Design the front shell of a toy cat's round head. Datum: head centre, X to the cat's left, Y up, Z forward, in mm.
- Rear shell: meets it at z = 0, with 2 mm screws from behind at (±21, 23.5) and (±17, −28). Its rim has a rebate 1.3 deep, from 0.98 inside the skin, for a lip on this shell.
- Circuit board: front at z = 16, screws at (±13, −14) and (0, 20.2).
- Eye lenses: 20 across at (±17, 2), with 22.8 flanges, 1.2 thick, lying on the board. A key 2 wide, toward the nose and 28° below level, reaches z = 19.2 and keeps each from turning.
- Nose button: a triangle, point down, with corners at (±6.5, −9) and (0, −17) that are rounded by 2 mm, which leaves it 8.6 × 6.8. Its flange, 1.3 wider all round, is stopped at z = 30.8.
- Light pipe: 3.2 across at (0, 11.5). The board clamps its hood against this shell at z = 21.9.
- Neck post: 12.2 across, turns between y = −39.7 and −34.6.
- Key: 12.5 × 2.4 with round edges, enters at (0, −22.5) as far as z = 21. Groove below, 2 off the middle; notch above. One way up, pull-out under 10 N.
- Ear tabs: 2.2 thick on z = 0. A pushed ear lifts its tab with 80 N at (±26.2, 18.2).

Yearly number: 100,000.

Board, lenses, nose and key all locate on this shell, so it is one ABS moulding, 2 mm thick, with all bosses and openings along Z.

- Lens seats stop at z = 17.2. The board then clamps the 1.2 mm flanges without any screws of their own.
- Four 4.2 mm bosses reach 1.6 mm past the seam, so they centre the rear shell and take its screws.
- A 4 mm post stands over each ear tab, exactly where the tab lifts.
- The mouth is a tube with a rib 1 mm wide in the key's groove, which blocks a key that is upside down.
- Two slits free a finger 9 mm long and 1.25 thick, with a 0.6 mm catch. The key lifts it by 0.4 mm. At 7.7 N/mm that is 3 N, or about 6 N to pull the key over the catch's 45° flank.
- The slits' sides lean 3°, because steel shuts on steel there.

The model, in FreeCAD:

```python
"""Face."""

import FreeCAD as App
import Part
from FreeCAD import Vector
from math import atan2, copysign, cos, degrees, dist, exp, hypot, pi, radians, sin, sqrt, tan


def level(y, x0, x1, near, far, full):
    return (x0, y, x1, y, near, far, full)


SKULL = (level(-38.5, 0, 0, 0, 0, 2.1), level(-34, -19, 19, 20.5, 19.5, 2.2), level(-24, -31.5, 31.5, 31.5, 32, 2.3), level(-12, -37, 37, 34.5, 38, 2.3),
         level(1, -38.5, 38.5, 32, 39.5, 2.05), level(15, -35.5, 35.5, 29, 36.5, 2), level(30, -24, 24, 19.5, 24.5, 2), level(38.5, 0, 0, 0, 0, 2))
FACE_SWELLS = ((27, -15, 9, 9, 4), (5, -17, 7.5, 6.5, 3))  # cheeks and muzzle, in pairs: x, y, their spread, height


def flow(rows):
    """A closed spline through the ribs, out and back, so that both tips come round. Gives the rib at t (0 to 1)."""
    loop = [*rows, *((r[2], r[3], r[0], r[1], -r[4], -r[5], r[6]) for r in rows[-2:0:-1])]
    steps = [sqrt(dist(a[:6], b[:6])) for a, b in zip(rows, rows[1:])]
    marks = [0]
    for step in steps:
        marks.append(marks[-1] + step)
    steps, count = steps + steps[::-1], len(loop)
    slopes = [[0] * 7] * count
    for _ in range(25):
        for i in range(count):
            g, h, k = steps[i - 1], steps[i], (i + 1) % count
            slopes[i] = [(3 * (h * (p - a) / g + g * (b - p) / h) - h * m - g * n) / (2 * (g + h)) for a, p, b, m, n in zip(loop[i - 1], loop[i], loop[k], slopes[i - 1], slopes[k])]

    def rib_at(t):
        i = min(sum(mark <= t * marks[-1] for mark in marks), len(rows) - 1) - 1
        h = steps[i]
        u = (t * marks[-1] - marks[i]) / h
        return [(1 + 2 * u) * (1 - u) ** 2 * a + u * (1 - u) ** 2 * h * m + u * u * (3 - 2 * u) * b + u * u * (u - 1) * h * n for a, b, m, n in zip(loop[i], loop[i + 1], slopes[i], slopes[i + 1])]
    return rib_at


skull_rib = flow(SKULL)


def skin_point(sink, t, turn, depth=0, swells=()):
    """The point of rib t at the angle turn (0 to pi, from seam to seam), depth under the skin."""
    def point(t, turn):
        x0, y0, x1, y1, crown, _, full = skull_rib(t)
        reach = (abs(cos(turn)) ** full + abs(sin(turn)) ** full) ** (-1 / full)
        u, high = (1 + reach * cos(turn)) / 2, crown * reach * sin(turn)
        x, y = x0 + (x1 - x0) * u, y0 + (y1 - y0) * u
        high *= 1 + sum(h * exp(-((x - s * a) / wide) ** 2 - ((y - b) / tall) ** 2) for a, b, wide, tall, h in swells for s in (1, -1)) / hypot(high, 8)
        return Vector(x, y, high - sink)
    if not depth:
        return point(t, turn)
    normal = (point(t + 1e-4, turn) - point(t - 1e-4, turn)).cross(point(t, turn + 1e-3) - point(t, turn - 1e-3)).normalize()
    return point(t, turn) - normal * depth


def arch(points, start, end):
    """A cubic spline that passes the points at 0, 1, 2 and so on, with its speeds at the start and the end."""
    last = len(points) - 1
    poles = [points[0], points[0] + start * (1 / 3), *points[1:-1], points[-1] - end * (1 / 3), points[-1]]
    for _ in range(40):
        for i in range(1, last):
            before, after = 1 / 4 if i == 1 else 1 / 6, 1 / 4 if i == last - 1 else 1 / 6
            poles[i + 1] = (points[i] - poles[i] * before - poles[i + 2] * after) * (1 / (1 - before - after))
    curve = Part.BSplineCurve()
    curve.buildFromPolesMultsKnots(poles, [4] + [1] * (last - 1) + [4], [float(k) for k in range(last + 1)], False, 3)
    return curve.toShape()


def skin(sink, depth=0, swells=(), ribs=28, across=14):
    """The front half of the skull, depth under its skin. Its widest line is sunk behind the seam, which gives the rim its draft."""
    first = 1e-5 * 0.35 * sink / max(skull_rib(1e-5)[4:6])
    last = 1 - 1e-5 * 0.35 * sink / max(skull_rib(1 - 1e-5)[4:6])
    sections = []
    for k in range(ribs):
        t = first + (last - first) * k / (ribs - 1)
        points = [skin_point(sink, t, pi * j / across, depth, swells) for j in range(across + 1)]
        if k in (0, ribs - 1):
            base = points[0]
            normal = (points[-1] - base).cross(Vector(0, 0, 1)).normalize()
            points = [p - normal * (p - base).dot(normal) for p in points]
        rise = [Vector(0, 0, (points[1] - points[0]).z), Vector(0, 0, (points[-1] - points[-2]).z)]
        sections.append(Part.Wire([arch(points, *rise), Part.makeLine(points[-1], points[0])]))
    return Part.makeLoft(sections, True, False, False, 8)


def rim(depth, count=36):
    """The outline of the skull on its seam, depth inside the skin."""
    marks = [(k + 0.5) / count for k in range(count)]
    points = [skin_point(0, t, 0, depth) for t in marks] + [skin_point(0, t, pi, depth) for t in marks[::-1]]
    curve = Part.BSplineCurve()
    curve.interpolate([Vector(p.x, p.y, 0) for p in points], PeriodicFlag=True)
    return Part.Face(Part.Wire([curve.toShape()]))


WALL = 2
SINK = 1
DRAFT, WELL_DRAFT, SHUT_OFF = 1, 0.7, 3  # the last on the sides of notches and slits, where the mould shuts steel on steel
LIP_OUT = 1.05
LIP_IN = 1.92
LIP_HIGH = 1.2
PLAY = 0.1
LEAD_IN = 0.4
PILOT = 1.6
BOSS = 4.2
SPIGOT = 1.6
PILOT_DEPTH = 8
RIB = 1.1
NECK_D = 12.2
HEAD_RING_END = -39.7
HEAD_PAD = -34.6
HEAD_RING_D = 19
HEAD_BORE = NECK_D + 0.3
GATE_PAD_X, GATE_PAD = 8.85, (1, 1.5)  # wide, long: a level place for each head shell's gate on the end of its ring, beyond the post's flange
HEAD_SCREWS = ((21, 23.5), (-21, 23.5), (17, -28), (-17, -28))
HEAD_R = 38.5
FACE_FRONT = 39
EAR_TAB, EAR_TAB_T = (-4, 10.5, -12, 4.5), 2.2  # from the head screw under it: from and to along the ear, and across it
EAR_PEG_AT, EAR_PEG, EAR_POST = (-0.5, -7.4), (2, 4), 4
EYE_AT = (17, 2)
EYE_D = 20
EYE_CLOCK = 28
LENS_T = 1.2
NOSE_AT = (0, -12)
NOSE_CORNERS = ((-6.5, 3), (0, -5), (6.5, 3))
NOSE_ROUND = 2
NOSE_SEAT = 30.8
NOSE_TOP = 38.5
MOUTH_AT, MOUTH_SIZE, MOUTH_END, MOUTH_WALL, KEY_PITCH = (0, -22.5), (13, 2.6), 21, 1.25, 4  # the slot for the coded keys, which are 2.4 thick
KEY_RIB, KEY_FINGER, KEY_CATCH = (1, 0.8, 8.5), (3.8, 9), (0.6, 0.9)  # rib: wide, high, long; finger: wide at its root, long; its catch: high, and how far from its end
SENSOR_AT = (0, 11.5)
SENSOR_WINDOW = 3.2
SENSOR_TIP = 30
SENSOR_SEAT = 20.8
HOOD_T = 1
FACE_BOARD_FRONT, FACE_BOARD_SCREWS, FACE_BOARD_PILOT = 16, ((13, -14), (-13, -14), (0, 20.2)), 6.5


def bearing(a, b):
    return degrees(atan2(b[1] - a[1], b[0] - a[0]))


def taper(d, z0, z1, draft=DRAFT):
    """A boss or hole along Z with draft: d across at z0, growing toward z1."""
    grown = d / 2 + abs(z1 - z0) * tan(radians(draft))
    if z1 > z0:
        return Part.makeCone(d / 2, grown, z1 - z0, Vector(0, 0, z0))
    return Part.makeCone(grown, d / 2, z0 - z1, Vector(0, 0, z1))


def spigot(d, z0, z1, draft=DRAFT):
    """A boss or peg like taper, with a lead-in at its tip z0."""
    way = copysign(1, z1 - z0)
    neck, root = (d / 2 + high * tan(radians(draft)) for high in (LEAD_IN, abs(z1 - z0)))
    section = [(0, z0), (neck - LEAD_IN, z0), (neck, z0 + way * LEAD_IN), (root, z1), (0, z1), (0, z0)]
    return Part.Face(Part.makePolygon([Vector(x, 0, z) for x, z in section])).revolve(Vector(0, 0, 0), Vector(0, 0, 1), 360)


def blade(long, thick, z0, z1, draft=DRAFT):
    """A rib or pocket along Z with draft: long by thick at z0, growing toward z1."""
    high, x, y = abs(z1 - z0), long / 2, thick / 2
    grow = high * tan(radians(draft))
    wedge = Part.makeWedge(-x, 0, -y, -y - grow, -x - grow, x, high, y, y + grow, x + grow)
    return wedge.rotated(Vector(0, 0, 0), Vector(1, 0, 0), copysign(90, z1 - z0)).translated(Vector(0, 0, z0))


def rounded(centres, r, z):
    """The outline r away from the centres, which run counterclockwise."""
    arcs = []
    for i, at in enumerate(centres):
        before, after = bearing(centres[i - 1], at), bearing(at, centres[(i + 1) % len(centres)])
        start = before - 90
        arcs.append(Part.makeCircle(r, at + Vector(0, 0, z), Vector(0, 0, 1), start, start + (after - before) % 360))
    edges = []
    for a, b in zip(arcs, arcs[1:] + arcs[:1]):
        edges += [a, Part.makeLine(a.valueAt(a.LastParameter), b.valueAt(b.FirstParameter))]
    return Part.Wire(edges)


def rounded_taper(centres, r, z0, z1, draft=DRAFT):
    """A rounded form along Z with draft: r round its centres at z0, growing toward z1."""
    grown = r + abs(z1 - z0) * tan(radians(draft))
    return Part.makeLoft([rounded(centres, r, z0), rounded(centres, grown, z1)], True, True)


def spot(at, angle=0):
    return App.Placement(Vector(*at), App.Rotation(Vector(0, 0, 1), angle))


def copies(shape, places):
    """A copy of the shape at each place."""
    return [shape.transformed(place.toMatrix()) for place in places]


def pilot(d, mouth, bottom):
    """A cored hole. A screw forms its thread in it, except in the ears' posts, which it only cores."""
    return taper(d, mouth, bottom, -WELL_DRAFT)


def lip_band(outer, inner, gaps, more):
    """The band along a seam that a lip or its rebate takes, with gaps (place, long, wide) where something crosses the seam."""
    band = rim(outer).cut(rim(inner))
    for place, long, wide in gaps:
        long, wide = long + more, wide + more
        gap = Part.makePlane(long, wide, Vector(-long / 2, -wide / 2, 0))
        band = band.cut(gap.transformed(place.toMatrix()))
    return band


def along_neck(d, y0, y1):
    """A cylinder about the Y axis."""
    return Part.makeCylinder(d / 2, y1 - y0, Vector(0, y0, 0), Vector(0, 1, 0))


def neck_ring(d, y0, y1):
    """A ring's blank about the Y axis, whose ends fall away by 2 degrees for draft."""
    fall = (d - NECK_D) / 2 * tan(radians(2))
    section = [(0, y0), (NECK_D / 2, y0), (d / 2, y0 + fall), (d / 2, y1 - fall), (NECK_D / 2, y1), (0, y1), (0, y0)]
    return Part.Face(Part.makePolygon([Vector(x, y, 0) for x, y in section])).revolve(Vector(0, 0, 0), Vector(0, 1, 0), 360)


EAR_ROOTS = [spot(at, bearing((0, 0), at)) for at in HEAD_SCREWS[:2]]  # X points out through the ear
EYES = [spot((way * EYE_AT[0], EYE_AT[1]), 90 - way * (90 - EYE_CLOCK)) for way in (1, -1)]  # X points the way the face falls off
TAB_MIDDLE, TAB_WIDE = (EAR_TAB[2] + EAR_TAB[3]) / 2, EAR_TAB[3] - EAR_TAB[2]


def at_ears(along, across):
    """A place at the left ear's root and its twin at the right one."""
    return [root * spot((along, way * across)) for root, way in zip(EAR_ROOTS, (1, -1))]


HEAD_GAPS = ((spot((0, -HEAD_R)), HEAD_RING_D + 2, 12), *((place, 12, TAB_WIDE + 1) for place in at_ears(6, TAB_MIDDLE)))


def skull_form(depth=0):
    return skin(SINK, depth, FACE_SWELLS, ribs=34, across=26)


def head_notches():
    notch = blade(10, TAB_WIDE + 2 * PLAY, EAR_TAB_T + PLAY / 2, -2, SHUT_OFF)
    return [along_neck(HEAD_BORE, HEAD_RING_END - 1, HEAD_PAD + PLAY), *copies(notch, at_ears(7.5, TAB_MIDDLE))]


def head_half(ribs):
    """A shell of the head round its ribs and bosses, with half of the bearing for the neck."""
    pad = blade(HEAD_RING_D + 6, 5 - 0.3, -2, 16).translated(Vector(0, HEAD_PAD - 2.5, 0))
    behind = Part.makeBox(400, 400, 100, Vector(-200, -200, -100))
    room = skull_form(WALL).cut(pad).fuse(behind).cut(ribs)
    ring = neck_ring(HEAD_RING_D, HEAD_RING_END, HEAD_PAD - 1)
    gate = blade(GATE_PAD[0], 1, GATE_PAD[1], 0).translated(Vector(GATE_PAD_X, HEAD_RING_END + 0.5, 0))
    # stock behind the seam, from which the room leaves the spigots
    stock = [Part.makeCylinder(BOSS, 2 * SPIGOT, Vector(x, y, -2 * SPIGOT)) for x, y in HEAD_SCREWS]
    return skull_form().multiFuse([ring, gate, *stock]).cut(room)


def nose_form(more, z0, z1):
    """The nose's outline with more round it, narrowing from z0 to z1."""
    corners = [Vector(*corner) + Vector(*NOSE_AT) for corner in NOSE_CORNERS]
    centres = []
    for i, corner in enumerate(corners):
        a = (corners[i - 1] - corner).normalize()
        b = (corners[(i + 1) % len(corners)] - corner).normalize()
        centres.append(corner + (a + b).normalize() * (NOSE_ROUND / sin(a.getAngle(b) / 2)))
    return rounded_taper(centres, NOSE_ROUND + more, z0, z1, -DRAFT)


def face_windows():
    """Eyes, nose and the infrared receiver's window"""
    return [*copies(taper(EYE_D + 0.2, FACE_FRONT - 3, FACE_BOARD_FRONT), EYES),
            nose_form(0.3, NOSE_SEAT - 1, NOSE_SEAT + 9),
            taper(SENSOR_WINDOW + 2 * PLAY, SENSOR_TIP + 2, SENSOR_SEAT - 1).translated(Vector(*SENSOR_AT))]


def mouth(wall=0):
    """The key's slot, which widens outward, or the tube round it."""
    (x, y), reach = MOUTH_AT, (MOUTH_SIZE[0] - MOUTH_SIZE[1]) / 2
    return rounded_taper([Vector(x - reach, y, 0), Vector(x + reach, y, 0)], MOUTH_SIZE[1] / 2 + wall, MOUTH_END, FACE_FRONT)


def key_way():
    """A rib off the middle lets a key in one way up only, and a catch drops into its notch and holds it with 6 N"""
    (x, y), half, (high, crest) = MOUTH_AT, MOUTH_SIZE[1] / 2, KEY_CATCH
    rib = blade(KEY_RIB[0], 2 * KEY_RIB[1], MOUTH_END + KEY_RIB[2], MOUTH_END).translated(Vector(x + KEY_PITCH / 2, y - half, 0))
    # the key comes in over the long ramp
    wide = KEY_FINGER[0] / 2 - 0.7
    tip = Vector(x - wide, y + half - high, MOUTH_END + crest)
    section = Part.makePolygon([tip, tip + Vector(0, crest, -crest), tip + Vector(0, crest, 2 * crest), tip])
    catch = Part.Face(section).extrude(Vector(2 * wide, 0, 0))
    return mouth().cut([rib, catch])


def key_slits():
    """They free the finger that carries the catch"""
    slit = blade(RIB, MOUTH_SIZE[1], MOUTH_END + KEY_FINGER[1], MOUTH_END - 1, SHUT_OFF)
    return copies(slit, [spot((MOUTH_AT[0] + way * (KEY_FINGER[0] + RIB) / 2, MOUTH_AT[1] + MOUTH_SIZE[1])) for way in (-1, 1)])


lens_seat = FACE_BOARD_FRONT + LENS_T
head_screws = [spot(at) for at in HEAD_SCREWS]
board_screws = [spot(at) for at in FACE_BOARD_SCREWS]

# the lenses' seats
eye_seat = taper(EYE_D + 2.8, lens_seat, FACE_FRONT)
eye_seat = eye_seat.cut(blade(4, 2.2, lens_seat + 2.4, FACE_BOARD_FRONT).translated(Vector(-EYE_D / 2 - 1, 0, 0)))
# these bear on the ears' tabs
ear_post = taper(EAR_POST, EAR_TAB_T + PLAY / 2, FACE_FRONT, WELL_DRAFT)
ear_post = ear_post.cut(pilot(EAR_PEG[0], EAR_TAB_T, EAR_TAB_T + PILOT_DEPTH))
ribs = [
    *copies(eye_seat, EYES),
    nose_form(1.7, NOSE_TOP + 1, NOSE_SEAT),
    mouth(MOUTH_WALL).cut(key_slits()),
    *copies(ear_post, at_ears(*EAR_PEG_AT)),
    *copies(spigot(BOSS, -SPIGOT, FACE_FRONT), head_screws),
    *copies(taper(BOSS, FACE_BOARD_FRONT, FACE_FRONT), board_screws),
    taper(SENSOR_WINDOW + 2.6, SENSOR_SEAT + PLAY + HOOD_T, FACE_FRONT).translated(Vector(*SENSOR_AT)),
]

face = head_half(ribs)
lip = lip_band(LIP_OUT, LIP_IN, HEAD_GAPS, 0.4).extrude(Vector(0, 0, -LIP_HIGH))
face = face.fuse(lip.Solids)
face = face.cut(head_notches())
face = face.cut(face_windows())
face = face.cut(key_way())
face = face.cut([
    *copies(pilot(PILOT, -SPIGOT, PILOT_DEPTH - SPIGOT), head_screws),
    *copies(pilot(PILOT, FACE_BOARD_FRONT, FACE_BOARD_FRONT + FACE_BOARD_PILOT), board_screws),
])

result = face.removeSplitter()
Part.show(result)
```
